At the nose of a sliding boom a tool head tilts on a 25 mm pin. Please design the bearing body that the pin runs in.

It is carried by two 10 mm steel plates whose outer faces are 90 mm apart, each with a 44 mm hole on the pivot's axis. The head's two arms straddle them with 94 mm between their inner faces, and a 1 mm thrust washer (25 × 35) goes at each end. The washers must bear on your piece and not on the painted plates.

Two wrapped bushes, 28 mm outside and 25 mm long, go in, one at each end. The tilt cylinder loads the pivot with up to 22.6 kN while the head swings slowly through 90°. Both bushes must be in line once everything is fixed together. The place is dusty and wet. Yearly need: 40.

With 22.6 kN on two bushes the pressure is 22,600 / (2 × 25 × 25) = 18 MPa, easy for a slow pivot. The body itself is a plain sleeve, turned from S355 so that it welds to the plates.

It is 91 mm long. That puts each end 0.5 mm proud of the plates, so the thrust washers run on turned faces. With two 1 mm washers it takes 93 of the 94 mm between the arms and leaves 1 mm of play.

The outside is 43.8 mm, which drops into the 44 mm holes and leaves a wall of 7.9 mm. One sleeve through both plates keeps the two bush seats on one axis, which two short rings could not promise. Welding still shrinks it, so the 28 mm bore is sized for the bushes afterwards. The 1 mm chamfers at the ends lead the bushes in.

CAD program (OpenSCAD, mm):

```openscad
// Horn boss.

$fn = 96;

weld_gap = 0.2;
large_pin_d = 25;
bush = [[20, 23, 25], [25, 28, 25], [30, 34, 30]];  // bore, outside, length
horn_boss_d = 44;
horn_boss_l = 91;

// Half the section of a round piece, with its corners broken, revolved about z.
module ring(bore, outside, length, edge = 0.5) {
    rotate_extrude()
        polygon([
            [bore / 2 + edge, 0],
            [outside / 2 - edge, 0],
            [outside / 2, edge],
            [outside / 2, length - edge],
            [outside / 2 - edge, length],
            [bore / 2 + edge, length],
            [bore / 2, length - edge],
            [bore / 2, edge]
        ]);
}

ring(bush[search(large_pin_d, bush)[0]][1], horn_boss_d - weld_gap, horn_boss_l, 1);
```
